- Motor shaft of a robot joint: 3,030 rpm, 1.5 N m at peak, 2 N m when the brake slips.
- Positions in mm along the axis; the gear is at the negative end.
- A tube, Ø16, runs right through the shaft and turns slowly with the joint.
- Grease seal for Ø20: −62.5 to −58.5.
- Wave generator, bore 22 with a flat 10.2 from the axis: −58 to −48. It must run within 0.02 of the bearings' axis.
- Lip seal for Ø25: −28 to −24.
- Bearings 6805 (25 × 37 × 7): from −22 and from 25.5.
- Magnet ring, bore 32, bonded: −9 to 23.
- Brake clutch, bore 22, keyed by a flat and pressed together by springs: 36.65 to 43.75, then a circlip.
- Encoder ring, bore 20: from 46. Another part turns at 48.5.
- 450 a year.

Torque hardly matters here: at the circlip's groove, 2 N m gives 2 MPa. The tube and the fits decide the shape. A 17 mm bore leaves 0.5 mm round the tube, and the thinnest wall is still about 1.5 mm.

The diameters step down from a Ø36 collar toward both ends, so every piece slides on from its own side. The collar stops the magnet ring, and Ø28.4 shoulders stop the bearings' inner rings. One flat drives the wave generator and another keys the clutch washers.

Seal lips wear soft steel, so the shaft is turned from 42CrMo4 and its front end is induction-hardened. Nose, generator seat and both journals are then ground in one chucking, which keeps the generator true to the bearings. Its seat is 0.02 mm over size for a light press fit. The tail ends at 48, short of the next turning part.

CAD program (build123d, mm):

```python
"""Large rotor shaft."""

import math
from types import SimpleNamespace as Sizes
from build123d import *

LARGE = Sizes(
    name="Large", barrel=116, neck=115, blend=3, cap=84, out=68, branch=70, ring=5, ring_bore=96, band=12, band_seat=113,
    socket=100, spigot=12, spigot_bore=85, radial_screw=(4, 12), radial_screws=12, radial_at=6, dowel=(4, 12),
    room=98, cover_rim=101.6, cap_circle=107, cap_screw=(3, 10), window=(72, -12, 38, 14), sleeve=90, window_from=30,
    flange=8, cord=2.5, cord_seat=106, flange_circle=77, flange_screw=(4, 16), flange_screws=16,
    tube=16, tube_end=15, tube_bore=12, nose=20, nose_seal=26, tube_bearing="6702", tube_seat=21, tube_split=17.7,
    reducer=110, reducer_seat=-30, reducer_ring=22, reducer_pilot=76, reducer_circle=102, reducer_screw=(4, 30), reducer_screws=12, spline=63.4, race=88, cam=10,  # size 25
    seal=35, seal_width=4, lip=32, bearing="6805", journal=25, bearing_seat=37, bearing_width=7, ring_split=28.8, front_bearing=-22,
    stator=76, stator_bore=46, stator_from=-11, stator_to=23, winding_room=68, rotor_bore=32, collar=36,
    shoulder=27, shield=9, shield_pilot=2.5, rear_bearing=25.5, spring=1.5, shield_circle=87, shield_screw=(4, 16), shield_flat=40, lead_circle=62, lead_hole=8,
    shaft_bore=17, shaft_end=22, flat=10.2, star=40, star_root=34, clip=1.2, clip_groove=21, clip_lug=4.2, ring_seat=20,
    disc_bore=22.4, disc_thick=0.6, disc_free=1.35, disc_fitted=0.8, clutch=220, lining_bore=26,  # the disc springs' force in N; the clutch slips at 2 N m, 200 at the joint
    motor_ring=40, output_ring=29, pillar_circle=84, board=94, board_hole=22,
    plugs=dict(tube_power=(-26, 0), tube_bus=(17, 0), branch_power=(10, 21), branch_bus=(29, 6), motor=(26, -23), brake=(1, 40), encoders=(-22, 33)),
    motor_lead=4, watts=400, size=25, rated=87, peak=150, grams=dict(stator=620, rotor=170, flexspline=640, spline=560, cam=110),
)
SMALL = Sizes(
    name="Small", barrel=78, neck=77, blend=3, cap=58, out=54, branch=48, ring=4, ring_bore=63, band=9, band_seat=75.4,
    socket=66, spigot=9, spigot_bore=52, radial_screw=(3, 10), radial_screws=6, radial_at=4.5, dowel=(3, 10),
    room=64, cover_rim=66.4, cap_circle=71, cap_screw=(2.5, 8), window=(44, -10, 25, 11), sleeve=59, window_from=21,
    flange=6, cord=2, cord_seat=67, flange_circle=44, flange_screw=(3, 12), flange_screws=8,
    tube=10.6, tube_end=10, tube_bore=8, nose=13, nose_seal=19, tube_bearing="6700", tube_seat=15, tube_split=12,
    reducer=70, reducer_seat=-25, reducer_ring=18, reducer_pilot=50, reducer_circle=64, reducer_screw=(3, 25), reducer_screws=8, spline=35.6, race=54, cam=7,  # size 14
    seal=24, seal_width=3, lip=22.5, bearing="6803", journal=17, bearing_seat=26, bearing_width=5, ring_split=19.9, front_bearing=-19,
    stator=50, stator_bore=30, stator_from=-11, stator_to=11, winding_room=44, rotor_bore=21, collar=24,
    shoulder=15, shield=6, shield_pilot=2, rear_bearing=13.5, spring=1, shield_circle=57, shield_screw=(3, 12), shield_flat=26.5, lead_circle=40, lead_hole=6,
    shaft_bore=11.4, shaft_end=15, flat=6.9, star=28, star_root=22, clip=1, clip_groove=14.3, clip_lug=3.6, ring_seat=13.5,
    disc_bore=15.2, disc_thick=0.35, disc_free=0.8, disc_fitted=0.5, clutch=66, lining_bore=17,  # it slips at 0.39 N m, 39 at the joint
    motor_ring=28, output_ring=20, pillar_circle=55, board=63, board_hole=14,
    plugs=dict(tube_power=(-20.5, 0), tube_bus=(11.5, 0), branch_power=(2, 15.5), branch_bus=(19, 3), motor=(14.5, -14), brake=(2, 26.5), encoders=(-15.5, 18.5)),
    motor_lead=3, watts=100, size=14, rated=10, peak=28, grams=dict(stator=150, rotor=45, flexspline=210, spline=170, cam=30),
)
JOINT_GAP = 1
GLUE_GAP = 0.05
CAM_PRESS = 0.02
PILOT_DEPTH = 2
SOLENOID = Sizes(length=15, width=10, height=10, ears=16, ear=1.5, pin=5, guide=7, stroke=3, gap=1.5, clear=0.8, screw=(2.5, 6), ohms=72)
STAR_THICK = 1.5
CLUTCH_WASHER = 1.5
LINING = 0.5
PILLAR = 15
SPACER = 5
BOARD = 1.6
BRIDGE = 2
RING_SEAT = 2


def outline(corners):
    """A face through (x, y) or (x, y, radius) corners."""
    spots, edges, ends = [Vector(*c[:2]) for c in corners], [], []
    for k, (spot, corner) in enumerate(zip(spots, corners)):
        radius = corner[2] if len(corner) > 2 else 0
        back, ahead = (spots[k - 1] - spot).normalized(), (spots[(k + 1) % len(spots)] - spot).normalized()
        half = math.radians(back.get_angle(ahead)) / 2
        run = radius / math.tan(half) if radius else 0
        ends.append((spot + back * run, spot + (back + ahead).normalized() * (radius / math.sin(half) - radius) if radius else None, spot + ahead * run))
    for k, (start, middle, end) in enumerate(ends):
        if (start - ends[k - 1][2]).length > 1e-6:
            edges.append(Edge.make_line(ends[k - 1][2], start))
        if middle is not None:
            edges.append(Edge.make_three_point_arc(start, middle, end))
    face = Face(Wire(edges))
    return face if face.normal_at().Z > 0 else -face


def chamfered(corners):
    """A turned profile of (r, z) or (r, z, chamfer) corners, as plain points."""
    points = []
    for k, corner in enumerate(corners):
        if len(corner) == 2:
            points.append(corner)
            continue
        for other in (corners[k - 1], corners[(k + 1) % len(corners)]):
            share = corner[2] / math.dist(corner[:2], other[:2])
            points.append((corner[0] + (other[0] - corner[0]) * share, corner[1] + (other[1] - corner[1]) * share))
    return points


def section(corners):
    """The half section of a round piece, to revolve about Z."""
    return Plane.XZ * outline(chamfered(corners))


def ring_section(bore, outside, low, high, edge=0):
    broken = (edge,) if edge else ()
    return section([(bore / 2, low), (outside / 2, low, *broken), (outside / 2, high, *broken), (bore / 2, high)])


def block(x0, x1, y0, y1, z0, z1):
    return Solid.make_box(x1 - x0, y1 - y0, z1 - z0, Plane((x0, y0, z0)))


for _s in (LARGE, SMALL):
    _s.top = _s.cap - _s.ring  # the housing's end under the cap
    _s.skirt = JOINT_GAP - _s.out  # its other end
    _s.flange_top = _s.flange - _s.out
    _s.cam_from = _s.flange_top + PILOT_DEPTH
    _s.seal_from = _s.reducer_seat + PILOT_DEPTH
    _s.shield_top = _s.shoulder + _s.shield
    _s.nose_floor = _s.flange_top + 1.5 - _s.seal_width  # of the flange's recess for the inner seal
    _s.nose_from = _s.nose_floor + 0.5  # the rotor shaft's front end
    _s.star_from = _s.shield_top + (SOLENOID.height - STAR_THICK) / 2
    _s.clutch_from = _s.star_from - LINING - CLUTCH_WASHER - 2 * _s.disc_fitted  # on the shaft's shoulder: two disc springs, washer, lined star, washer, circlip
    _s.clip_from = _s.star_from + STAR_THICK + LINING + CLUTCH_WASHER
    _s.ring_from = _s.shield_top + SOLENOID.height  # the shoulder that the motor's encoder ring stands on
    _s.tail = _s.ring_from + RING_SEAT  # the rotor shaft's rear end
    _s.reader = _s.shield_top + PILLAR
    _s.bridge = _s.reader + BOARD
    _s.board_top = _s.bridge + BRIDGE + SPACER + BOARD
    _s.solenoid = _s.star / 2 + SOLENOID.gap  # the solenoid's front face


def shaft_profile(s, stock=0):
    """Journals, nose and the wave generator's seat are ground in one chucking, after the front end, on which the lip seals run, is induction-hardened."""
    end, journal, shoulder, seat = (s.shaft_end - GLUE_GAP) / 2, s.journal / 2 + 0.005 + stock, s.ring_split / 2 - 0.2, (s.rotor_bore - GLUE_GAP) / 2  # journals k5
    cam_to, bearing_to, magnet_from, magnet_to, nose = s.cam_from + s.cam, s.front_bearing + s.bearing_width, s.stator_from + 2, s.stator_to, s.nose / 2 + stock
    cam, ring = (s.shaft_end + CAM_PRESS) / 2 + stock, (s.ring_seat - GLUE_GAP) / 2
    return [
        (s.shaft_bore / 2, s.nose_from), (nose, s.nose_from, 0.3 + stock), (nose, s.cam_from), (cam, s.cam_from, 0.3 + stock), (cam, cam_to), (journal, cam_to, 0.4 + stock), (journal, bearing_to), (shoulder, bearing_to),
        (shoulder, magnet_from - 3), (s.collar / 2, magnet_from - 3), (s.collar / 2, magnet_from), (seat, magnet_from), (seat, magnet_to, 0.3), (shoulder, magnet_to),
        (shoulder, s.rear_bearing), (journal, s.rear_bearing), (journal, s.clutch_from, 0.2 + stock), (end, s.clutch_from), (end, s.ring_from, 0.2),
        (ring, s.ring_from), (ring, s.tail, 0.3), (s.shaft_bore / 2, s.tail, 0.3),
    ]


def shaft_flats(s):
    """A flat in front drives the wave generator, and one on the tail the clutch's washers."""
    return (s.cam_from - 1, s.cam_from + s.cam), (s.clutch_from, s.ring_from + 1)


def clip_groove(s):
    """(from z, to z); DIN 471"""
    return s.clip_from - 0.1, s.clip_from + s.clip


s = LARGE

with BuildPart() as shaft:
    revolve(section(shaft_profile(s)), Axis.Z)
    revolve(ring_section(s.clip_groove, s.collar, *clip_groove(s)), Axis.Z, mode=Mode.SUBTRACT)
    add([block(s.flat, s.collar, -s.collar, s.collar, low, high) for low, high in shaft_flats(s)], mode=Mode.SUBTRACT)

result = shaft.part
```
